Over the worktop of a solar cell tester hangs a lamp hood, open below, whose top and front must be closed so that no lamp light passes through them to the operator. Its two side walls have inner faces 497 mm apart and share one outline: from the column behind, the top runs 323 mm forward, then slopes down 85 mm over the next 77 mm, and the front drops 338 mm to the lower edge, where each side wall has an inward lip that begins 16 mm behind the front face. The operator's hands and head come close to the lower front edge, the hood carries no load there beyond a chance knock, and production is 150 a year.

A single strip of 1.5 mm DC01 follows the side walls' outline from the column to the lower front edge. Made in one piece, it has no cross seam between the column and its lower edge through which light could leak.

Laser cutting and three bends give the shape: about 48° and 42° at the slope, and 90° at the bottom. The strip is 497 mm wide and fits between the side walls, so that the outside corners can be welded, ground flush and then powder coated.

The last bend turns a 15 mm lip inward. It stiffens the long free edge against knocks and presents a rounded bend to hands and heads instead of a cut edge. The lip ends 1 mm short of those on the side walls, so the three form a nearly continuous rim without overlapping.

The part in CadQuery (millimetres):

```python
"""Hood shell. The origin lies on the floor, midway between the side walls and 350 mm in front of the column; Y points to the column and Z up."""

import cadquery as cq

T = 1.5
COLUMN_Y = 350
HEIGHT = 1700
HOOD_HALF, HOOD_Y, HOOD_Z, HOOD_BEVEL = 250, -50, 1277, (77, 85)
LIP = 15

HOOD_LINE = [(COLUMN_Y, HEIGHT), (HOOD_Y + HOOD_BEVEL[0], HEIGHT), (HOOD_Y, HEIGHT - HOOD_BEVEL[1]), (HOOD_Y, HOOD_Z)]

# The hood as a bent sheet, open at the back and at both sides
shell = (
    cq.Workplane("YZ")
    .polyline([*HOOD_LINE, (COLUMN_Y, HOOD_Z)])
    .close()
    .extrude(HOOD_HALF - T, both=True)
    .edges("|X and (not >Y)")
    .fillet(2 * T)
    .faces(">Y or <X or >X")
    .shell(-T)
)

# Open the underside, leaving the lip along the front
opening = (
    cq.Workplane("XY", origin=(0, HOOD_Y + LIP, HOOD_Z - T))
    .box(2 * HOOD_HALF, COLUMN_Y - HOOD_Y, 4 * T, centered=(True, False, False))
)

result = shell.cut(opening)
```
